Each end of a vertical robot slide needs a mount for two end-of-travel buffers. That makes two per robot and 600 a year. Datum: the slide's front face, its centre line, and the level on which the buffers stand.

- The slide has two M6 threads at ±6 mm from the centre line, 9 mm behind the buffers' level. The wall there is 7 mm thick.
- Buffers: 18 mm across, M5 studs 6 mm long, at ±15 mm, 12.5 mm in front of the slide, pointing along the travel.
- A fixed plate passes 24 mm in front of the slide. Other fixed parts begin 25 mm from the centre line.
- The slide ends 19 mm behind the buffers' level at the top, and 38 mm behind it at the bottom.

In a hard stop each buffer passes on 2.4 kN.

Two buffers at 2.4 kN push 4.8 kN along the slide, 12.5 mm off its face, so the block wants to tip as well as slip. I make it 18 mm long, nearly all the length there is. With the screws at mid-length, each M6 sees about 4,800 x 12.5 / 9 / 2 = 3.3 kN of pull and 2.4 kN of shear.

The block is 44 mm wide, which backs the buffers almost to their outer edges and stays 3 mm clear of the fixed parts. At 22 mm high it passes the plate with 2 mm to spare. For the same reason the screw heads are sunk 8.5 mm. This leaves 13.5 mm under the head, so an M6 x 20 uses 6.5 mm of the 7 mm wall.

It is milled from 6061 plate in two set-ups, and the buffers' M5 threads are cut in a jig.

CAD program (CadQuery, mm):

```python
"""Stop block."""

import cadquery as cq

PITCH = {3: 0.5, 4: 0.7, 5: 0.8, 6: 1, 8: 1.25, 10: 1.5, 12: 1.75}
CORE = {3: 2.5, 4: 3.3, 5: 4.2, 6: 5, 8: 6.8, 10: 8.5}
CLEAR = {3: 3.4, 4: 4.5, 5: 5.5, 6: 6.6, 8: 9, 10: 11, 12: 13.5}
SINK = {4: 8, 5: 9.5, 6: 11, 8: 14.5}
Y_STOP_X = 15
Y_STOP_Y = -12.5
STOP_W, STOP_H, STOP_L, STOP_SCREWS, STOP_SINK = 44, 22, 18, 12, 8.5

STOP_HOLES = cq.Workplane("XZ", origin=(0, -STOP_H, -STOP_L / 2))
STOP_BUFFERS = cq.Workplane("XY", origin=(0, Y_STOP_Y, 0))


def tapped(m, places, depth):
    """A blind thread, drilled three pitches deeper."""
    return places.cboreHole(CORE[m], m, depth, depth + 3 * PITCH[m])


def make_stop_block():
    part = (
        cq.Workplane("XY", origin=(0, -STOP_H, -STOP_L))
        .box(STOP_W, STOP_H, STOP_L, centered=(True, False, False))
        .edges("|Y")
        .fillet(1)
        .copyWorkplane(STOP_HOLES)
        .rarray(STOP_SCREWS, 1, 2, 1)
        .cboreHole(CLEAR[6], SINK[6], STOP_SINK)
    )
    buffers = part.copyWorkplane(STOP_BUFFERS).rarray(2 * Y_STOP_X, 1, 2, 1)
    return tapped(5, buffers, 7.5)


result = make_stop_block()
```
